- Keeps fingers, wire ends and spatter away from a turntable's ring gear.
- Datum: table axis and the fixed top plate's upper face, z = 0, on which the guard stands. The plate is 430 mm wide; thin ledges, flush with it, carry the guard where it overhangs.
- The gear turns inside it; its tips are 510 mm across.
- The table's flat underside turns above, at z = 56.
- Outside, the nearest fixed neighbour is a 32 mm post at radius 310 on the +x side.
- On the -x side a separate box covers the drive pinion. Its side plates begin at x = -270, with outer faces at y = ±63 and inner faces at ±60; the guard must close up to them.
- Knocks only, no working load. Dry shop air with weld dust.
- Two pieces close the ring: 120 a year.

Two equal half rings do the job with one drawing, and each is a short strip that goes through the rolls easily. The strip is 1.9 mm mild steel, laser cut 50 mm wide and rolled to 275 mm outside radius.

That radius leaves 18 mm to the gear's tips and 19 mm to the post outside. The height leaves 6 mm under the turning table, enough for a strip that isn't quite flat after welding.

Each half covers 167°, not 180°. Set almost end to end on the +x side, with about 2.4 mm between them for a weld, the two leave a 25.5° opening on the other side. Its edges come 61 mm either side of the centreline, right at the pinion box's side plates.

CAD program (OpenSCAD, mm):

```openscad
// Gear guard.

$fn = 360;

GAUGE_14 = 1.9;
RING_H = 56;

radius = 275;
thickness = GAUGE_14;
height = RING_H - 6;
gap = 6.5;  // degrees left open at each end of the half circle

module band() {
    rotate([0, 0, gap])
        rotate_extrude(angle = 180 - 2 * gap)
            translate([radius - thickness, 0])
                square([thickness, height]);
}

band();
```
